The piston of a 12 mm double-acting air cylinder, 20,000 a year. All positions are from its rear face.

- Bore: 12 mm, hard and smooth. With the piston in, the bore is wider up to 2.9 mm, where air comes in; the seal must stay ahead of that.
- Seal: two-way ring for a 7.5 mm groove, 2 mm wide.
- Ring magnet: 11.5 x 7.5 x 3 mm, brittle, at the front, held by a flat plate with a 4.2 mm hole whose back lies at 10.1 mm.
- Rod: a 3.97 mm spigot comes through from the front. Its end, at 1 mm, is flared to 5 mm and has to pull here; the joint is sealed with compound.
- Elastic stop ring at the rear: foot 9.6 x 0.5 mm, body 9 mm, 2 mm high, to snap in and stand 1 mm proud.
- Loads: 113 N push, 85 N pull, 10 N sideways near the rear with the rod out.

Seal, magnet and rod must run true to the bore, so lands, groove, nose and centre hole are turned from 6061-T6 in one chucking. The rear recess follows in a second. Aluminium is light and doesn't draw off the magnet's field.

The seal groove is 2.5 mm wide and starts at 3.5 mm, clear of the widened bore. Behind it, an 11.9 mm land guides the piston and, once out of the widened bore, bears on 3.2 mm: 10 / (11.9 × 3.2) = 0.3 MPa. A narrow land in front closes the groove.

The nose is 7.35 mm across and 3.15 mm long. It is 0.15 mm longer than the magnet, so the plate presses on the nose and spares the magnet. The 4 mm hole leaves 0.03 mm of play for the compound over 8.3 mm, and a 0.5 mm countersink takes the flared rod. That joint ends in the floor of the 1 mm recess, whose undercut holds the stop ring.

CAD program (FreeCAD, mm):

```python
"""Piston. Origin: its rear face."""

import FreeCAD as App
import Part
from FreeCAD import Vector

BORE_D = 12
LEAD_IN = 0.3
EDGE_BREAK = 0.15
SPIGOT_SIZE = 4
STAKE_D = 5
PISTON_PLAY = 0.1
PISTON_D = BORE_D - PISTON_PLAY
PISTON_L = 10.1  # up to the back of the plate that holds the magnet
PISTON_GROOVE_D = 7.5
PISTON_GROOVE_W = 2.5
PISTON_GROOVE_AT = 3.5  # from the rear face; the land behind it guides the piston
MAGNET_BORE = 7.5
MAGNET_L = 3
MAGNET_PLAY = 0.15  # the keeper bears on the nose and spares the magnet
NOSE_D = MAGNET_BORE - MAGNET_PLAY
NOSE_L = MAGNET_L + MAGNET_PLAY
BUMPER_D = 9
BUMPER_FOOT_D = 9.6
BUMPER_FOOT_H = 0.5
RECESS_DEPTH = 1


def turned(*points):
    """The solid of revolution about Z with this profile of (radius, height) points."""
    corners = [Vector(r, 0, z) for r, z in points]
    profile = Part.Face(Part.makePolygon(corners + corners[:1]))
    return profile.revolve(Vector(0, 0, 0), Vector(0, 0, 1), 360)


def rims(part, d, *heights):
    """The circular edges of diameter d at these heights."""
    circles = [e for e in part.Edges if isinstance(e.Curve, Part.Circle)]
    return [e for e in circles
            if abs(2 * e.Curve.Radius - d) < 1e-4 and any(abs(e.Curve.Center.z - z) < 1e-4 for z in heights)]


def bumper_recess():
    """The room for a bumper, up from the origin, undercut for its foot."""
    lip, foot, lip_h = BUMPER_D / 2, BUMPER_FOOT_D / 2, RECESS_DEPTH - BUMPER_FOOT_H
    return turned((0, 0), (lip + LEAD_IN, 0), (lip, LEAD_IN), (lip, lip_h), (foot, lip_h),
                  (foot, RECESS_DEPTH), (0, RECESS_DEPTH))


recess = bumper_recess()
nose_z = PISTON_L - NOSE_L
groove_end = PISTON_GROOVE_AT + PISTON_GROOVE_W
piston = turned((SPIGOT_SIZE / 2, 0), (PISTON_D / 2, 0),
                (PISTON_D / 2, PISTON_GROOVE_AT), (PISTON_GROOVE_D / 2, PISTON_GROOVE_AT),
                (PISTON_GROOVE_D / 2, groove_end), (PISTON_D / 2, groove_end),
                (PISTON_D / 2, nose_z), (NOSE_D / 2, nose_z), (NOSE_D / 2, PISTON_L),
                (SPIGOT_SIZE / 2, PISTON_L))
piston = piston.cut(recess)
piston = piston.makeChamfer((STAKE_D - SPIGOT_SIZE) / 2, rims(piston, SPIGOT_SIZE, RECESS_DEPTH))
piston = piston.makeChamfer(
    LEAD_IN, rims(piston, SPIGOT_SIZE, PISTON_L) + rims(piston, NOSE_D, PISTON_L) + rims(piston, PISTON_D, 0))
piston = piston.makeChamfer(EDGE_BREAK, rims(piston, PISTON_D, nose_z))

result = piston
Part.show(result)
```
